Air that has passed a robot vacuum's filter must get from the removable dust drawer to the fan; this is the lower, main part of that passage, and a flat cover will be welded on it. Datum: the fan's axis and top face, x forward. The fan's inlet is 24 mm across, ringed by 1.5 mm thick foam of 35 mm outside diameter. Two M3 posts stand 1 mm high at y ±25. The drawer's wall is at x −85.2, with an outlet 33 mm wide from 5 to 13 mm up, centred on y 0; a 4 mm foam gasket needs about 2.7 mm between wall and duct. Below, the floating brush hood rises to 1 mm under the datum. Ahead, a circuit board begins at x 24. Ribs of the top shell hang to 19 mm up. Suction reaches 3,100 Pa. Make 30,000 a year.

The hood leaves no room below the fan's face, so the passage must run flat over it. I make it an open trough in ABS, which moulds without slides and welds well to a cover of the same plastic.

The floor lies 1 mm above the fan's face, on its two posts, and squeezes the foam ring from 1.5 to 1 mm. That keeps it 2 mm above the hood at its highest. The trough is 38 mm wide outside, with a 2 mm floor and walls that taper with their draft from 2.1 mm at the floor to 1.9 at the top, where they give the weld a seam. Inside it is 33.8 mm wide and nearly 11 high: about 360 mm², more than the drawer's outlet of 264, so the duct isn't the bottleneck.

At the fan it ends in a half round of 19 mm radius, 5 mm short of the circuit board, with a 24 mm hole over the inlet. The other end is open at x −82.55, which leaves the gasket its gap. Two ears take the screws.

CAD program (FreeCAD, mm):

```python
"""Duct. The origin is the robot's centre, on the floor: the fan's axis stands at x 40, y 56, and its top face at z 47."""

import math
import FreeCAD as App
import Part
from FreeCAD import Vector

THIN = 2
RIB_DRAFT = 0.6
CLEAR = 3.3

FAN_X = 40
FAN_Y = 56
DUCT_HALF, DUCT_Z, DUCT_MOUTH, DUCT_SCREW = 19, (48, 61), -42.55, 25
DIRECTOR = 0.3  # height of the bead that an ultrasonic weld melts


def rect(x0, x1, y0, y1, z):
    return Part.makePolygon([Vector(x0, y0, z), Vector(x1, y0, z), Vector(x1, y1, z), Vector(x0, y1, z), Vector(x0, y0, z)])


def duct_prism(inset, mouth, z0, z1, draft):
    """The duct's outline at z0, drawn to z1 and narrowing on the way by the draft."""
    half = DUCT_HALF - inset
    narrowing = (z1 - z0) * math.tan(math.radians(draft))
    top_half = half - narrowing
    channel = Part.makeLoft([
        rect(mouth, FAN_X, FAN_Y - half, FAN_Y + half, z0),
        rect(mouth + narrowing, FAN_X, FAN_Y - top_half, FAN_Y + top_half, z1),
    ], True, True)
    end = Part.makeCone(half, top_half, z1 - z0, Vector(FAN_X, FAN_Y, z0), Vector(0, 0, 1), 180)
    end = end.rotated(Vector(FAN_X, FAN_Y, z0), Vector(0, 0, 1), -90)
    return channel.fuse(end).removeSplitter()


def slot(x, y0, y1, r, z0, z1):
    """A plate with round ends, centred on (x, y0) and (x, y1)."""
    a, b = Vector(x + r, y0, z0), Vector(x + r, y1, z0)
    c, d = Vector(x - r, y1, z0), Vector(x - r, y0, z0)
    wire = Part.Wire([
        Part.LineSegment(a, b).toShape(),
        Part.Arc(b, Vector(x, y1 + r, z0), c).toShape(),
        Part.LineSegment(c, d).toShape(),
        Part.Arc(d, Vector(x, y0 - r, z0), a).toShape(),
    ])
    return Part.Face(wire).extrude(Vector(0, 0, z1 - z0))


def post(x, y, d, z0, z1):
    """A round post or hole, d across."""
    return Part.makeCylinder(d / 2, z1 - z0, Vector(x, y, z0))


duct = duct_prism(0, DUCT_MOUTH, DUCT_Z[0], DUCT_Z[1] - DIRECTOR, RIB_DRAFT)
duct = duct.fuse(slot(FAN_X, FAN_Y - DUCT_SCREW, FAN_Y + DUCT_SCREW, 4, DUCT_Z[0], DUCT_Z[0] + THIN)).removeSplitter()

duct = duct.cut(duct_prism(2.1, DUCT_MOUTH - 2, DUCT_Z[0] + THIN, DUCT_Z[1], -RIB_DRAFT))
duct = duct.cut(post(FAN_X, FAN_Y, 24, DUCT_Z[0], DUCT_Z[0] + THIN))
for s in (1, -1):
    duct = duct.cut(post(FAN_X, FAN_Y + s * DUCT_SCREW, CLEAR, DUCT_Z[0], DUCT_Z[0] + THIN))

result = duct.removeSplitter()
Part.show(result)
```
